- Carries a robot's wrist from its elbow, stepping 117 mm sideways on the way.
- Datum: the forearm's roll axis z, from the elbow's centre.
- Elbow end: receives a round spigot, 74.94 mm across, whose end face lies at z = 75. From z = 71.3 on it is only 73.88 mm across and carries a 1.5 mm O-ring, which must seal in this part. It has twelve M3 threads at z = 69.2, every 30°, two opposite ones of them for a cover band, and a 3 mm dowel.
- Wrist end, on a parallel axis at x = 117: enters a 75 mm bore up to z = 320, which narrows to 74 mm from z = 317 on, with twelve holes for M3 screws at z = 314.2 and a slot for a 3 mm dowel. This joint is splash-tight with a 1.5 mm O-ring.
- A 4 mm wire bundle passes through.
- A split clamp, 10 mm wide, must grip near the middle.
- Loads at the elbow end: 39 N m bending (estimate), 50 N m twist.
- Steam and splashes.
- 400 a year.

A hollow that bends twice can't be bored, and at 400 a year a sand casting round a through core costs only a pattern and a core box. I use A356, mill both ends to fit, and paint the outside.

The elbow end is a collar with countersunk holes over the spigot's threads. Its 75 mm bore narrows to 74 mm behind them, where the spigot's O-ring seals. The wrist end is a spigot with tapped holes and an O-ring groove. Both ends swell to 84 mm.

Between them the tube leans 31°. Its level sections are ellipses, 78 by 67 mm, so that square to its own axis the middle is a 67 mm circle. A plain round clamp then fits. The wall there is about 4 mm.

The collar's screw row is the weakest ring: 3 mm thick, with about a quarter cut away by the holes. 39 N m over roughly 10,400 mm³ is 4 MPa. Casting sets the wall, not load.

The part in CadQuery (millimetres):

```python
"""Forearm."""

from math import radians, tan
import cadquery as cq

FOREARM = 368
SPIGOT_SLIP = 0.03
PRESS = 0.01
LEAD = 0.5
CLEAR = {2: 2.4, 3: 3.4, 4: 4.5, 5: 5.5, 6: 6.6, 8: 9}
COUNTERSINK = {3: 6.72, 4: 8.96, 6: 12}
LINK_ANGLES = [a for a in range(0, 360, 30) if a % 180 != 90]  # radial screws under each band
BAND_ANGLES = (90, 270)
DOWEL_ANGLE, DOWEL, DOWEL_SUNK, DOWEL_SLOT = 15, (3, 6), 4, 3.1
GROOVE_WIDTH = 2
GROOVE_DEPTH = 1.2
GROOVE_Z = -3.2
SEAL_STEP, SEAL_CONE, SEAL_CONE_Z, NOSE = 0.5, 30, -3.9, 4.2  # the O-ring passes the collar's holes free, and meets a cone behind them


class Small:
    """J5 and J6."""
    ring_r, wall, front, neck = 42, 4, 58, 48
    band, band_wall = 11, 1.5
    spigot_r, rim_r, link_screw, screw_row = 37.5, 31.5, (3, 10), 5.8


class Elbow(Small):
    """J4: the small module in a longer housing whose neck takes J3."""
    shift = 6
    front = Small.front + shift


FOREARM_SIDE = Small.neck + Small.band + Small.front
FOREARM_START, FOREARM_END = Elbow.front + Elbow.band, FOREARM - Small.neck - Small.band
FOREARM_ROWS = [(0, 42, 42), (5, 39.5, 37.5), (17, 39, 34.5), (32.5, 39, 33.5), (48, 39, 33.5), (63.5, 39, 33.5), (79, 39, 33.5),
                (94.5, 39, 34.5), (108, 39.5, 37.5), (FOREARM_SIDE, 42, 42)]
FOREARM_STEP = (FOREARM_END - FOREARM_START) / (len(FOREARM_ROWS) - 1)


def turned(*points):
    """A solid turned about z from (radius, z) points."""
    return cq.Workplane("XZ").polyline(points).close().revolve(360, (0, 0, 0), (0, 1, 0))


def drill(body, tool, r, angles, z):
    """Cut the tool at places on a cylinder; its z points outward."""
    tool = tool.rotate((0, 0, 0), (0, 1, 0), 90).translate((r, 0, z))
    for a in angles:
        body = body.cut(tool.rotate((0, 0, 0), (0, 0, 1), a))
    return body


def reamed(d, depth, tip=118):
    """A blind hole that grips a dowel."""
    core = d / 2 - 0.1
    return turned((0, 1), (d / 2 - PRESS, 1), (d / 2 - PRESS, -depth), (core, -depth), (core, -depth - 0.5), (0, -depth - 0.5 - core / tan(radians(tip / 2))))


def through(d, depth):
    return turned((0, -depth), (d / 2, -depth), (d / 2, 1), (0, 1))


def countersunk(size, depth):
    r, head = CLEAR[size] / 2, COUNTERSINK[size] / 2
    return turned((0, 0.3), (head + 0.3, 0.3), (r, r - head), (r, -depth), (0, -depth))


def nose_r(j):
    return j.spigot_r - SEAL_STEP


def collar(j):
    """From the mouth: the land under the screws, the cone, and the O-ring's land."""
    end, outer = 1 - j.band, j.ring_r - j.band_wall
    body = turned(
        (j.spigot_r + LEAD, end), (j.spigot_r, end + LEAD), (j.spigot_r, SEAL_CONE_Z),
        (nose_r(j), SEAL_CONE_Z + SEAL_STEP / tan(radians(SEAL_CONE))), (nose_r(j), 0),
        (outer, 0), (outer, end),
    )
    wall = outer - j.spigot_r + 1
    body = drill(body, countersunk(j.link_screw[0], wall), outer, [*LINK_ANGLES, *BAND_ANGLES], -j.screw_row)
    slot_end = DOWEL[0] / 2 + 0.3 - j.screw_row
    slot_length = j.band - j.screw_row + 1.5
    slot = (
        cq.Workplane("XY")
        .box(wall + 1, DOWEL_SLOT, slot_length, centered=(False, True, False))
        .translate((j.spigot_r - 1, 0, slot_end - slot_length))
        .rotate((0, 0, 0), (0, 0, 1), DOWEL_ANGLE)
    )
    return body.cut(slot)


def spigot(j, length):
    r, nose = j.spigot_r - SPIGOT_SLIP, nose_r(j) - 2 * SPIGOT_SLIP
    floor, top = nose_r(j) - GROOVE_DEPTH, GROOVE_Z + GROOVE_WIDTH
    body = turned(
        (j.rim_r, 0), (nose - LEAD, 0), (nose, -LEAD),
        (nose, top), (floor, top), (floor, GROOVE_Z), (nose, GROOVE_Z),
        (nose, LEAD - NOSE), (r, -NOSE), (r, -length), (j.rim_r, -length),
    )
    for d, angles in ((j.link_screw[0], LINK_ANGLES), (3, BAND_ANGLES)):
        body = drill(body, through(d, j.spigot_r - j.rim_r + 1), j.spigot_r, angles, -j.screw_row)
    return drill(body, reamed(DOWEL[0], DOWEL_SUNK), j.spigot_r, [DOWEL_ANGLE], -j.screw_row)


def forearm_body(hollow=False):
    last = len(FOREARM_ROWS) - 1
    normal, x_dir = cq.Vector(0, 0, 1), cq.Vector(1, 0, 0)
    wires = []
    for k, (side, wide, high) in enumerate(FOREARM_ROWS):
        center = cq.Vector(side, 0, FOREARM_START + k * FOREARM_STEP)
        if k in (0, last):
            wires.append(cq.Wire.makeCircle(Small.rim_r if hollow else wide, center, normal))
        else:
            wires.append(cq.Wire.makeEllipse(wide - hollow * (Small.wall + 1), high - hollow * Small.wall, center, normal, x_dir))
    return cq.Workplane(obj=cq.Solid.makeLoft(wires))


result = (
    forearm_body()
    .cut(forearm_body(hollow=True))
    .union(collar(Small).translate((0, 0, FOREARM_START)))
    .union(
        spigot(Small, Small.band)
        .rotate((0, 0, 0), (0, 0, 1), 180)
        .translate((FOREARM_SIDE, 0, FOREARM - Small.neck))
    )
)
```
